Under a drone's spray tank, this part takes the liquid from the outlet, houses a filter and feeds two pumps with 12 L/min each. The datum is the outlet's axis on the tank's flat underside. The outlet is 34 mm wide, with M6 threads at (±32, ±26) mm and a 52 mm gasket, 3 mm thick. The pumps hang at (±38, -86) mm; each has a 16 mm inlet, a 19 x 3 mm O-ring and 5.5 mm holes at (33, 26) and (-33, -26) mm from it. A radar of 110 g hangs at (0, 90) mm on two M5 screws 56 mm apart. The filter, 38 mm across and 58 mm long, passes liquid outward and leaves downward with a hand-turned cap of 63 mm bore, which has a 3 mm inner ridge of 8 mm pitch and a sealed 47.4 mm spigot, 10 mm long. A drain cock in the cap empties the tank before the cap is undone. A pump weighs 0.43 kg. Pesticide; 60 a year.

Filter housing, branch and brackets in one piece save hoses and joints that could leak. The closed duct inside rules out a simple mould, so it is printed from PA12 powder.

A flange 82 mm square and 10 mm thick bolts to the tank. Its recess is 2.4 mm deep, so the 3 mm gasket is squeezed by a fifth and the flange then seats directly on the tank rather than on rubber.

The bowl below is 70 mm deep, with a 48 mm bore. That leaves 5 mm round the filter for the cleaned liquid. A ridge of 8 mm pitch outside takes the cap.

From that gap a duct, 24 x 16 mm inside, leads to both inlets; 24 L/min runs through it at about 1 m/s. Its side walls are 4 mm. Grooves 2.3 mm deep squeeze the pumps' 3 mm O-rings.

Pumps and radar screw into brass M5 inserts, because threads in the nylon would wear. The radar's are in a 10 mm thick arm at the back.

CAD program (CadQuery, mm):

```python
"""Sump manifold. Under the tank's outlet: it holds the filter and leads to both pumps. The origin is in its top face, and the outlet's axis is at y = 40."""

import math

import cadquery as cq

CLEAR = {3: 3.4, 4: 4.5, 5: 5.5, 6: 6.6, 8: 9}
INSERT_HOLE = {4: 5, 5: 6}  # for heat-set inserts
INSERT_L = 8
NECK_PITCH = 8
RIDGE_H = 3
RIDGE_FOOT = 4
RIDGE_CREST = 2
RIDGE_TURNS = 2
RADAR_SCREW = 28
SUMP_D = 34
SUMP_Y = 40
SUMP_HOLES = [(x, SUMP_Y + y) for x in (-32, 32) for y in (-26, 26)]
MANIFOLD_W = 82
MANIFOLD_T = 10
SUMP_GASKET_D = 52
SUMP_GASKET_T = 2.4
DUCT_W = 32
DUCT_H = 26
DUCT_WALL = 4
BOWL_D = 56
BOWL_BORE = 48
BOWL_H = 70
FILTER_D = 38
FILTER_SEAT = (5, 9)
PUMP_X = 38
PUMP_Y = -46
PUMP_INLET = 16
PUMP_SCREWS = [(-33, -26), (33, 26)]
PUMP_RING = 19
WET_GROOVE_W = 4
PUMP_GROOVE_DEPTH = 2.3
TERRAIN_Y = 130


def ridge(r, way, z):
    """The filter cap's thread on a wall of that radius, outward (1) or inward (-1); it climbs from z."""
    slant = (RIDGE_FOOT - RIDGE_CREST) / 2 / RIDGE_H
    section = [(r - way, z - RIDGE_FOOT / 2 - slant), (r + way * RIDGE_H, z - RIDGE_CREST / 2), (r + way * RIDGE_H, z + RIDGE_CREST / 2),
               (r - way, z + RIDGE_FOOT / 2 + slant)]
    helix = cq.Wire.makeHelix(NECK_PITCH, NECK_PITCH / 4, r, cq.Vector(0, 0, z))
    quarter = cq.Workplane("XZ").polyline(section).close().sweep(helix, isFrenet=True)
    return cq.Workplane().newObject([
        quarter.rotate((0, 0, 0), (0, 0, 1), 90 * k).translate((0, 0, k * NECK_PITCH / 4)).val()
        for k in range(4 * RIDGE_TURNS)
    ])


PUMP_SPOTS = [(side * (PUMP_X + x), PUMP_Y + side * y) for side in (1, -1) for x, y in PUMP_SCREWS]
TERRAIN_SPOTS = [(x, TERRAIN_Y) for x in (-RADAR_SCREW, RADAR_SCREW)]


def cylinders(spots, diameter, z, high):
    """Upright cylinders that stand on that z."""
    return cq.Workplane(origin=(0, 0, z)).pushPoints(spots).circle(diameter / 2).extrude(high)


def duct(width, end_y, z, high):
    """The T that joins both pumps and runs to end_y."""
    base = cq.Workplane(origin=(0, PUMP_Y, z))
    stem = base.box(width, end_y - PUMP_Y, high, centered=(True, False, False), combine=False)
    return base.slot2D(2 * PUMP_X + width, width).extrude(high).union(stem)


inlets, way = [(-PUMP_X, PUMP_Y), (PUMP_X, PUMP_Y)], DUCT_W - 2 * DUCT_WALL
outlet = [(0, SUMP_Y)]

plate = (
    cq.Workplane(origin=(0, SUMP_Y, -MANIFOLD_T))
    .rect(MANIFOLD_W, MANIFOLD_W)
    .extrude(MANIFOLD_T)
    .edges("|Z")
    .fillet(11)
)
arm = cq.Workplane(origin=(0, SUMP_Y, -MANIFOLD_T)).box(
    DUCT_W, TERRAIN_Y - SUMP_Y, MANIFOLD_T, centered=(True, False, False)
)
terrain_foot = (
    cq.Workplane(origin=(0, TERRAIN_Y, -MANIFOLD_T))
    .slot2D(2 * RADAR_SCREW + 20, 20)
    .extrude(MANIFOLD_T)
)

foot_x, foot_y = PUMP_SCREWS[1]
pump_feet = (
    cq.Workplane(origin=(0, 0, -DUCT_H))
    .pushPoints(inlets)
    .slot2D(2 * math.hypot(foot_x, foot_y) + 13, 13, math.degrees(math.atan2(foot_y, foot_x)))
    .extrude(DUCT_H)
)

bowl = cylinders(outlet, BOWL_D, -BOWL_H, BOWL_H).union(
    ridge(BOWL_D / 2, 1, NECK_PITCH - BOWL_H).translate((0, SUMP_Y, 0))
)

manifold = (
    plate.union(arm)
    .union(terrain_foot)
    .union(duct(DUCT_W, SUMP_Y, -DUCT_H, DUCT_H))
    .union(pump_feet)
    .union(bowl)
)

# the way to the pumps
floor = DUCT_WALL + 1 - DUCT_H
manifold = manifold.cut(duct(way, SUMP_Y - FILTER_D / 2 - 2.5, floor, -FILTER_SEAT[0] - floor))

# screws
manifold = (
    manifold.union(cylinders(PUMP_SPOTS, 12, -DUCT_H, INSERT_L + 4))
    .cut(cylinders(PUMP_SPOTS, INSERT_HOLE[5], -DUCT_H, INSERT_L + 1))
    .cut(cylinders(TERRAIN_SPOTS, INSERT_HOLE[5], -MANIFOLD_T, INSERT_L + 1))
    .cut(cylinders(SUMP_HOLES, CLEAR[6], -MANIFOLD_T, MANIFOLD_T))
)

# outlet, gasket and filter
manifold = (
    manifold.cut(cylinders(outlet, SUMP_D, -BOWL_H, BOWL_H))
    .cut(cylinders(outlet, SUMP_GASKET_D + 1, -SUMP_GASKET_T, SUMP_GASKET_T))
    .cut(cylinders(outlet, FILTER_D + 0.6, -BOWL_H, BOWL_H - FILTER_SEAT[0]))
    .cut(cylinders(outlet, BOWL_BORE, -BOWL_H, BOWL_H - FILTER_SEAT[1]))
    .cut(cq.Workplane(obj=cq.Solid.makeCone(BOWL_BORE / 2 + 1, BOWL_BORE / 2, 2, cq.Vector(0, SUMP_Y, -BOWL_H))))
)

# pump inlets and their ring grooves
grooves = (
    cq.Workplane(origin=(0, 0, -DUCT_H))
    .pushPoints(inlets)
    .circle(PUMP_RING / 2 + WET_GROOVE_W)
    .circle(PUMP_RING / 2)
    .extrude(PUMP_GROOVE_DEPTH)
)
manifold = manifold.cut(cylinders(inlets, PUMP_INLET, -DUCT_H, DUCT_H / 2)).cut(grooves)

result = manifold
```
